- Gives a robot pedestal a place where the customer can bolt on cell equipment: up to 40 kg, its centre of gravity about 250 mm in front.
- It is fixed for good to the flat front of a 160 mm square steel post with 8 mm walls and 16 mm corner radii, before the pedestal is painted.
- A cross rail meets one side of the post; its front face lies 20 mm behind the post's front.
- The equipment takes four M10 screws, 190 mm apart across and 170 mm apart in height, centred on the post. Screws may come through at the back.
- Spray and sticky dust; hands touch it.
- 4,000 a year.

The screw pattern is wider than the post, and that helps. At 95 mm from the centre each thread passes 10 mm outside the post's side, so it can be tapped right through, and a long screw has at least 20 mm of free room behind the plate.

A plate of S235 welds to the post without trouble. It is 220 mm square, which leaves 15 mm from the hole centres to the side edges and 25 mm to the top and bottom. It is 20 mm thick, so an M10 screw gets two diameters of thread. The load is small: 40 x 9.81 x 0.25 = 98 N m over 170 mm is 290 N on each upper screw.

The outline is cut by laser with 6 mm corners, the four holes are tapped, and tumbling breaks the edges before welding.

CAD program (CadQuery, mm):

```python
"""Post pad."""

import cadquery as cq


def corners(u, v):
    return [(u, v), (-u, v), (-u, -v), (u, -v)]


POST_PAD = (220, 220)
POST_PAD_T = 20
POST_PAD_HOLES = corners(95, 85)
POST_PAD_TAPS = 10  # M10, threaded right through

post_pad = (
    cq.Workplane("XY")
    .box(*POST_PAD, POST_PAD_T, centered=(True, True, False))
    .edges("|Z")
    .fillet(6)
    .cut(
        cq.Workplane("XY")
        .pushPoints(POST_PAD_HOLES)
        .circle(POST_PAD_TAPS / 2)
        .extrude(POST_PAD_T)
    )
)

result = post_pad
```
